Under the head of a small robot, something flat must join a bracket above to a ball caster and a sensor board below. Take the midpoint between the two M4 bracket screws, at x ±8, as datum: the caster's two M4 screws are on the same line at x ±16 and bring up to 4 N, and the board lies against the underside, with solder joints and a chip standing up from it within x ±12, from 13 mm behind the line rearward, and a socket from 5.3 mm ahead of it forward. Children should be able to bolt more parts on through 4.2 mm holes at 8 mm pitch; yearly need, 20,000.

Everything here is flat and on the grid, so a blanked plate without bends is the cheapest answer. It is 5052-H32, 3 mm thick, pierced and blanked in a die and anodised.

Seven columns by three rows cover both pairs of screws and leave spare holes at the sides. The board's joints would touch the metal in the rear row, so that row is cut away over a width of 31 mm, with its edge 12.6 mm behind the screw line. Two ears with one hole each remain, and the plate keeps 16 holes.

Strength is no issue: 2 N at each caster screw, 8 mm outside the bracket's screw, gives 16 N mm and about 1 MPa through the holes. The rim lies 4.6 mm from the hole centres, which leaves 2.5 mm of metal, enough for the die's webs. Corners have a 2.5 mm radius.

The part in build123d (millimetres):

```python
"""Plate. The origin is the middle of its underside, y runs rearward and z up; the line of the bracket's and caster's screws is at y = -8."""

from build123d import *

GRID = 8
HOLE_D = 4.2
PLATE_HOLES, PLATE_T, PLATE_RIM, PLATE_R = (7, 3), 3, 4.6, 2.5  # a rim of 4, widened for the die's webs
PLATE_NOTCH = 31  # between the two ears; the sensor board's solder joints and chip stand in it


def outline(corners, holes=()):
    """A face through corners (x, y) or (x, y, radius), less round holes (x, y, d)."""
    area = sum(a[0] * b[1] - b[0] * a[1] for a, b in zip(corners, [*corners[1:], corners[0]]))
    with BuildSketch() as face:
        Polygon(*[c[:2] for c in corners[::1 if area > 0 else -1]], align=None)
        for x, y, radius in (c for c in corners if len(c) > 2):
            fillet(face.vertices().sort_by_distance((x, y, 0))[0], radius)
        for d in sorted({h[2] for h in holes}):
            with Locations(*[h[:2] for h in holes if h[2] == d]):
                Circle(d / 2, mode=Mode.SUBTRACT)
    return face.sketch


def both_sides(half):
    """The corners of a symmetric outline from those of its +x half."""
    return [*half, *[(-c[0], *c[1:]) for c in half[::-1]]]


def steps(count, middle=0):
    return [middle + (k - (count - 1) / 2) * GRID for k in range(count)]


columns, rows = (steps(n) for n in PLATE_HOLES)
side, end, floor = columns[-1] + PLATE_RIM, rows[-1] + PLATE_RIM, rows[-2] + PLATE_RIM
holes = [(x, y, HOLE_D) for x in columns for y in rows if y < floor or abs(x) > PLATE_NOTCH / 2 + PLATE_RIM]
with BuildPart() as plate:
    extrude(outline(both_sides([(side, -end, PLATE_R), (side, end, PLATE_R), (PLATE_NOTCH / 2, end, PLATE_R), (PLATE_NOTCH / 2, floor, PLATE_R)]), holes), PLATE_T)

result = plate.part
```
